- Hub of an unbraked main wheel on a light unmanned aeroplane.
- Tyre: bought, foam-cored rubber, 124 × 42 mm, for a 56 mm rim. Its foot is 33 mm wide and has to be kept from walking off sideways.
- Axle: fixed, 8 mm, with 24.1 mm between its shoulder and the circlip's groove.
- Bearings: two sealed 608s (8 × 22 × 7 mm), one against the shoulder and one against the clip.
- The wheel's mid-plane lies midway between them.
- Load: up to 1,200 N upward in a hard landing, plus side scrub.
- Up to 5,000 rpm; wet grass and grit.
- 24 a year.

Bearings, tyre and axle share one axis, so the hub is turned from 6061 bar. At 24 a year that needs no tool, and the bearing seats come out true to the rim. Black anodising keeps off the wet.

The axle leaves 24 mm for two 7 mm bearings, so they stand 10 mm apart. A rib of that length, bored to 19 mm, stops both outer rings. The seats are 0.01 mm under 22, a light press.

The tyre sits on 56 mm between two flanges of 64 mm, each 2.5 thick and 33 apart. They stand 4 mm proud, enough to hold the foot, yet the rubber still stretches over them.

The middle is a solid web 25 mm thick, far more than 1,200 N needs. Six 9 mm holes on an 18.5 mm radius take out about 26 g and leave 3 mm of metal to the bearing seats and 5 to the tyre's seat.

The part in CadQuery (millimetres):

```python
"""Main hub."""

import cadquery as cq

MAIN_HUB = (56, 64, 38)
MAIN_BEARING = (8, 22, 7, 12.5)
NIP = 0.01
MAIN_GAP = 10
HUB_FLANGE = 2.5
HUB_HOLES = (6, 9, 18.5)


def hub_half(hub, bearing, gap):
    """One side of a hub's section, from its bore out to the rim."""
    seat, flange, width = (v / 2 for v in hub)
    r, face = (bearing[1] - NIP) / 2, gap / 2 + bearing[2] + 0.5
    return [(r - 1.5, gap / 2), (r, gap / 2), (r, face - 0.5), (r + 0.5, face), (seat - 3, face), (seat - 3, width),
            (flange, width), (flange, width - HUB_FLANGE), (seat, width - HUB_FLANGE)]


def make_main_hub():
    half, (count, d, r) = hub_half(MAIN_HUB, MAIN_BEARING, MAIN_GAP), HUB_HOLES
    return (
        cq.Workplane("XZ")
        .polyline(half + [(x, -z) for x, z in half[::-1]])
        .close()
        .revolve(360, (0, 0), (0, 1))
        .copyWorkplane(cq.Workplane("XY", origin=(0, 0, MAIN_HUB[2] / 2)))
        .polarArray(r, 0, 360, count)
        .hole(d)
    )


result = make_main_hub()
```
